This is the cross piece high on a stacker's fixed mast that holds the dead ends of the two lift chains. Take x rearward from the fork face, y from the centre plane, z from the floor.

It spans between two mast brackets whose inner faces are at y = ±310, and backs onto the housing wall at x = 200. The moving mast passes in front and reaches x = 180. Another tie begins at z = 1,225.

A 20 mm thick chain bar sits against its underside at z = 1,090. Six M8 x 40 screws come up through that bar at x = 192.5, y = ±95, ±120 and ±175. Each chain pulls the bar upward with 7.4 kN at x = 170, y = ±150, so the bar also tries to pry away at the back. 300 a year.

Seen from the front this is a beam with two upward loads, each 160 mm in from an end: 7.4 kN × 160 mm = 1.2 kN·m. There are only 20 mm between moving mast and wall, so I make it thin and tall. S355 flat bar, 15 x 60, sawn to 620 mm, sees 130 MPa in its full section and about 230 beside the screw holes, even without help from the wall it is welded to. It clears the moving mast by 5.

The chains press the bar against the underside, which is the safe direction. They act 15 mm ahead of the tie's front edge, though, and the screws sit 7.5 mm behind it. So each chain puts 14.8 kN of tension on its three screws, about 5 kN apiece. The M8 threads are blind and 22 deep, which takes the 20 mm of screw that comes through the bar. On the middle of the thickness they leave 3.5 mm of steel each side.

The part in FreeCAD (millimetres):

```python
"""Anchor tie, drawn about its own middle, which stands at x = 192.5, y = 0, z = 1,120 on the truck."""

import math
import FreeCAD as App
import Part
from FreeCAD import Vector

TIE_THREAD = 22
OUTER_Y = 310
TIE_T = 15
TIE_H = 60
ANCHOR_SCREW_Y = (-175, -120, -95, 95, 120, 175)
PITCH = {3: 0.5, 4: 0.7, 5: 0.8, 6: 1, 8: 1.25, 10: 1.5, 12: 1.75, 16: 2}
UP = Vector(0, 0, 1)


def tan(degrees):
    return math.tan(math.radians(degrees))


def block(x0, x1, y0, y1, z0, z1):
    return Part.makeBox(x1 - x0, y1 - y0, z1 - z0, Vector(x0, y0, z0))


def blind_thread(size, at, way, depth):
    """A tapped hole over its core hole, which runs three pitches deeper."""
    core, deep = round(size - PITCH[size] + 0.01, 1), depth + 3 * PITCH[size]
    thread = Part.makeCylinder(size / 2, depth, at, way)
    core_hole = Part.makeCylinder(core / 2, deep, at, way)
    tip = Part.makeCone(core / 2, 0, core / 2 / tan(59), at + way * deep, way)
    return thread.multiFuse([core_hole, tip]).removeSplitter()


def make_mast_tie():
    return block(-TIE_T / 2, TIE_T / 2, -OUTER_Y, OUTER_Y, -TIE_H / 2, TIE_H / 2)


tie = make_mast_tie()
for y in ANCHOR_SCREW_Y:
    tie = tie.cut(blind_thread(8, Vector(0, y, -TIE_H / 2), UP, TIE_THREAD))

result = tie
Part.show(result)
```
